The frame of a trout fly reel holds the spool's fixed spindle, surrounds both spool flanges so closely that 0.5 mm backing cannot slip past, lets line out between them, and carries the rod foot. From the floor under the spindle's 11 mm collar, the 67.8 mm flanges run at 6 to 7.5 mm and 24.5 to 26 mm; a 5 mm spindle tail passes through on the axis and two 3 mm post tails at x 0, y 18 and x −19, y 24.1 mm, all spread and finished flush behind; and on the −y side a foot with a saddle of 40.3 mm radius, 25 mm long and 12 mm wide, is centred 16 mm up, its two M3 screws 15 mm apart and ending at y −33.9 mm. Line pulls 30 N sideways 24.5 mm up, a hand 50 N at 35.1 mm, in water; 300 a year.

The bore has to follow the flanges closely, so it is 68.4 mm, 0.3 mm clear all round. I turn the whole frame from 6061-T6 bar, cutting bore and spindle hole in one chucking, then mill the windows and anodise it. At 300 a year a casting die would not pay.

The windows are 17 mm wide, exactly the space between the flanges, so line runs out freely. Three round 5 mm pillars with 4 mm flares join the rings, and the rings' outer edges are rounded 0.8 mm for the line. The fourth pillar is a pad 6.1 mm thick, long enough for the foot's saddle. It gives each M3 screw 5.7 mm of thread and hides the screw's end.

The floor is 2 mm thick. The tilt of 30 × 24.5 + 50 × 35.1 = 2,490 N mm, on a strip as wide as the collar, makes about 170 MPa. Countersinks 0.7 mm deep take the spread tails flush.

The model, in OpenSCAD:

```openscad
/* Cage. z = 0 is its back, 2 mm below the floor that the brief measures from. */

$fn = 96;
eps = 0.01;

CAGE_D = 82.6;
OPENING_D = 68.4;
LIP_H = 2.2;
LIP_W = 0.8;
EDGE_R = 0.5;
FACE_Z = 28;  // from the back to the front ring's inner edge
// the back is coved in behind the rear ring
BACK_T = 2;
BACK_D = 72;
BACK_R = 1.5;
STEP_H = 6.5;
STEP_R = 4;
// the windows are as wide as the spool's mouth
MID_Z = 18;
WAIST_D = 80.6;
WINDOW_W = 17;
RIM_R = 0.8;
// the line runs over three round pillars, flared into the rings
PILLAR_D = 5;
FLARE_R = 4;
// the fourth pillar is the pad for the foot, with round ends
PAD_X = 11.5;
PAD_END_D = 6.6;
PEEN = 0.7;  // countersink for a peened tail
FOOT_SCREW_X = 7.5;
FOOT_SCREW_D = 3;
SPINDLE_TAIL_D = 5;
PAWL_Y = 18;
PAWL_BASE = 3;
RIVET_D = 3;
POST_X = -19;
POST_D = 5;
STRIP_T = 0.6;
PILLAR_X = (WAIST_D + OPENING_D) / 4;
PAD_Y = -sqrt(pow(PILLAR_X, 2) - pow(PAD_X, 2));
POST_Y = PAWL_Y + PAWL_BASE + STRIP_T + POST_D / 2;
POSTS = [[0, PAWL_Y], [POST_X, POST_Y]];

rim = CAGE_D / 2;
waist = WAIST_D / 2;
bore = OPENING_D / 2;
back = BACK_D / 2;
top = FACE_Z + LIP_H;
low = MID_Z - WINDOW_W / 2;
high = MID_Z + WINDOW_W / 2;

// the lip's arc leaves the bore square to the axis
lip_x = rim - LIP_W - bore;
lip_r = (pow(lip_x, 2) + pow(LIP_H, 2)) / (2 * LIP_H);
lip_angle = asin(lip_x / lip_r);

// Points of an arc about c, from angle a to angle b.
function arc(c, r, a, b, n = 24) =
    [for (i = [0:n]) let (t = a + (b - a) * i / n) c + r * [cos(t), sin(t)]];

// A rivet tail below z = 0, spread into its countersink.
module tail(d, wall) {
    r = d / 2;
    rotate_extrude()
        polygon([
            [0, eps],
            [r, eps],
            [r, PEEN - wall],
            [r + PEEN, -wall],
            [r + PEEN, -wall - eps],
            [0, -wall - eps]
        ]);
}

// A round bar across the windows, flared into the rings at its ends.
module pillar(d) {
    r = d / 2;
    h = WINDOW_W / 2;
    rotate_extrude()
        polygon(concat(
            [[0, -h - eps], [r + FLARE_R, -h - eps]],
            arc([r + FLARE_R, -h + FLARE_R], FLARE_R, 270, 180),
            arc([r + FLARE_R, h - FLARE_R], FLARE_R, 180, 90),
            [[r + FLARE_R, h + eps], [0, h + eps]]
        ));
}

module windows() {
    difference() {
        cylinder(r = CAGE_D, h = WINDOW_W, center = true);
        for (p = [[PILLAR_X, 0], [0, PILLAR_X], [-PILLAR_X, 0]])
            translate(p) pillar(PILLAR_D);
        translate([0, PAD_Y, 0])
            cube([2 * PAD_X, CAGE_D / 2, WINDOW_W + 2 * eps], center = true);
        for (x = [-PAD_X, PAD_X])
            translate([x, PAD_Y, 0]) pillar(PAD_END_D);
    }
}

module turned_body() {
    rotate_extrude($fn = 360)
        polygon(concat(
            [[bore, BACK_T], [0, BACK_T], [0, 0]],
            arc([back - BACK_R, BACK_R], BACK_R, -90, 0),
            arc([back + STEP_R, STEP_H - STEP_R], STEP_R, 180, 90),
            arc([rim - RIM_R, STEP_H + RIM_R], RIM_R, -90, 0),
            arc([rim - RIM_R, low - RIM_R], RIM_R, 0, 90),
            [[waist, low], [waist, high]],
            arc([rim - RIM_R, high + RIM_R], RIM_R, -90, 0),
            arc([rim - EDGE_R, top - EDGE_R], EDGE_R, 0, 90),
            arc([bore, FACE_Z + lip_r], lip_r, 270 + lip_angle, 270)
        ));
}

module cage() {
    difference() {
        turned_body();
        translate([0, 0, MID_Z]) windows();
        translate([0, 0, BACK_T]) {
            tail(SPINDLE_TAIL_D, BACK_T);
            for (p = POSTS)
                translate(p) tail(RIVET_D, BACK_T);
        }
        for (x = [-FOOT_SCREW_X, FOOT_SCREW_X])
            translate([x, 0, MID_Z])
                rotate([90, 0, 0])
                    cylinder(d = FOOT_SCREW_D, h = CAGE_D);
    }
}

cage();
```
